In a hand-fed drill a sliding shaft ties the foot at the front to a bracket at the back. Distances are from the shaft's front end.
- The foot has a 14 mm socket, 1.5 mm deep, and is held by an M8 screw that reaches 13 mm into the shaft. It is taken off often.
- The drill's frame slides on the shaft with two plain bushes, 14 mm bore, at 28 to 38 and 49 to 59 mm at rest. They move up to 13.7 mm forward.
- The feed spring, 15.2 mm inside, sits round the shaft between the foot and the frame, from 1.5 to 28 mm at rest.
- The bracket's front face lies at 60.5 mm. It has an M10x1 female thread, 9 mm long.
- Two forces bend the rear joint: up to 890 N acting 20.7 mm above the axis and 90 N acting 31.1 mm above it.
- Chips and a little oil are about. Make 1,000 a year.

Straightness and a smooth surface matter most, since two plain bushes run on it. The shaft is turned from 42CrMo4, ground to 13.96 mm and blackened.

The full diameter runs for 60.2 mm and ends in a chamfered shoulder, which pulls up against the bracket at 60.5 mm. At rest the rear bush ends at 59 mm, so it never runs off. The shaft goes in from the front, so the shoulder's edge passes through both bushes with only 0.04 mm of play; left sharp, it could score them. So it has a 0.3 mm chamfer, smoothed off after grinding, which starts 1.2 mm behind the rear bush. Behind the shoulder come an 8.6 mm relief and the M10x1 thread. The relief is the weakest section: 890 × 20.7 + 90 × 31.1 = 21,000 N mm over 62 mm³ gives 340 MPa, which calls for an alloy steel.

The front is tapped M8, 15 mm deep, enough for the screw's 13 mm. To hold the shaft while that screw is turned, there are two flats 12 mm across, from 5.5 to 12.5 mm; the feed spring covers them and is pushed back first. The front bush comes no nearer than 28 − 13.7 = 14.3 mm, so it never rides over their edges.

The part in build123d (millimetres):

```python
"""Feed shaft."""

from build123d import *

CUT = Mode.SUBTRACT
UP = (Align.CENTER, Align.CENTER, Align.MIN)


def steps(*parts, start=0):
    """A turned outline (z, diameter) from steps (diameter, length) and cones (from, to, length)."""
    points = []
    for *sizes, length in parts:
        points += [(start, sizes[0]), (start := round(start + length, 3), sizes[-1])]
    return list(dict.fromkeys(points))


PLAY = 0.04
RELIEF = 1.5
FEED_SHAFT = steps((14 - PLAY, 60.2), (14 - PLAY, 13.4 - PLAY, 0.3), (8.6, RELIEF), (10, 6.9), (10, 8.8, 0.6))  # the shoulder's chamfer, smoothed off, spares the bushes at assembly
SHAFT_TAP, SHAFT_FLATS, SHAFT_FLATS_AT, SHAFT_FLATS_L = 15, 12, 9, 7


def half(outside, inside=()):
    """The half section of a turned piece."""
    inside = inside or [(outside[0][0], 0)]
    if inside[0][0] > outside[0][0]:
        inside = [(outside[0][0], 0), (inside[0][0], 0), *inside]
    if inside[-1][0] < outside[-1][0]:
        inside = [*inside, (inside[-1][0], 0), (outside[-1][0], 0)]
    return Face(Wire.make_polygon([(d / 2, 0, z) for z, d in dict.fromkeys([*outside, *inside[::-1]])]))


def turned(outside, inside=()):
    with BuildPart() as piece:
        revolve(half(outside, inside), Axis.Z)
    return piece.part


def tapped(d, pitch, depth, start=0):
    """A blind tapped hole, with the core hole that runs on under it."""
    return steps((d, depth), (round(d - pitch, 1), round(2.5 * pitch, 1)), start=start)


blank = turned(FEED_SHAFT, tapped(8, 1.25, SHAFT_TAP))
across = SHAFT_FLATS
length = SHAFT_FLATS_L
start = SHAFT_FLATS_AT - SHAFT_FLATS_L / 2

with BuildPart() as piece:
    add(blank)
    with Locations((across, 0, start), (-across, 0, start)):
        Box(across, across, length, align=UP, mode=CUT)

result = piece.part
```
